Five motor leads, each 1 mm thick, leave a flat motor side through an opening 7 mm wide and 8 mm high and have to be led straight up to a plug above the motor without hanging in front of it. Taking the middle of that opening as datum, the motor's flat side ends 17.5 mm up and its top lies 21 mm up, a switch stands 8 mm to one side and 11 mm lower, and the space in front is free for 12 mm. The part carries only the springiness of the leads, works indoors on a motor case that warms to about 60 °C, and is needed twice a year; the motor must not be drilled or opened for it.

Hardly anything loads this part, so it can be a thin tube glued to the motor. For two pieces I print it in PETG, standing on its closed end, which needs no support. The motor's two live windings give off up to 2 × 12 V × 0.16 A = 3.8 W; over roughly 0.01 m² of motor and frame, at 10 W/m²K, that is 38 K above the room, or about 60 °C. PETG softens only near 80 °C and bears this; PLA or hot-melt glue could give way.

The tube is 9 mm across with 1 mm walls, and its 7 mm bore takes the five leads loosely. It is 24 mm high and starts a little below the opening, so its mouth ends just under the motor's top.

A flat pad 7 mm wide grows out of the back as the gluing face. Through it goes a window 5 mm wide and 8 mm high, directly above the 1 mm floor, where the leads come in. The window's top is a 5 mm bridge, short enough to print cleanly. Above it, 7 × 13 = 91 mm² lie on the motor's flat side for the glue.

The part in FreeCAD (millimetres):

```python
"""Lead sleeve. Glued to the motor's flat side; the leads come in through its back and rise out of its top.

z = 0 is the underside, 4.5 mm below the middle of the motor's opening; the motor's flat side lies at y = 4.7.
"""

import math

import FreeCAD as App
import Part
from FreeCAD import Vector

lead_window = 8
sleeve_d, sleeve_wall, sleeve_h = 9, 1, 24
sleeve_back, sleeve_pad_w, sleeve_window_w = 4.7, 7, 5

# Round front, running into the flat pad at the back
pad_x = sleeve_pad_w / 2
pad_y = math.sqrt((sleeve_d / 2) ** 2 - pad_x ** 2)
front = Part.Arc(Vector(-pad_x, pad_y, 0), Vector(0, -sleeve_d / 2, 0), Vector(pad_x, pad_y, 0)).toShape()
pad = Part.makePolygon([
    Vector(pad_x, pad_y, 0),
    Vector(pad_x, sleeve_back, 0),
    Vector(-pad_x, sleeve_back, 0),
    Vector(-pad_x, pad_y, 0),
])
sleeve = Part.Face(Part.Wire([front] + pad.Edges)).extrude(Vector(0, 0, sleeve_h))

bore = Part.makeCylinder(sleeve_d / 2 - sleeve_wall, sleeve_h - sleeve_wall, Vector(0, 0, sleeve_wall))
window = Part.makeBox(sleeve_window_w, sleeve_d, lead_window, Vector(-sleeve_window_w / 2, 0, sleeve_wall))
sleeve = sleeve.cut(bore).cut(window).removeSplitter()

result = sleeve
Part.show(result)
```
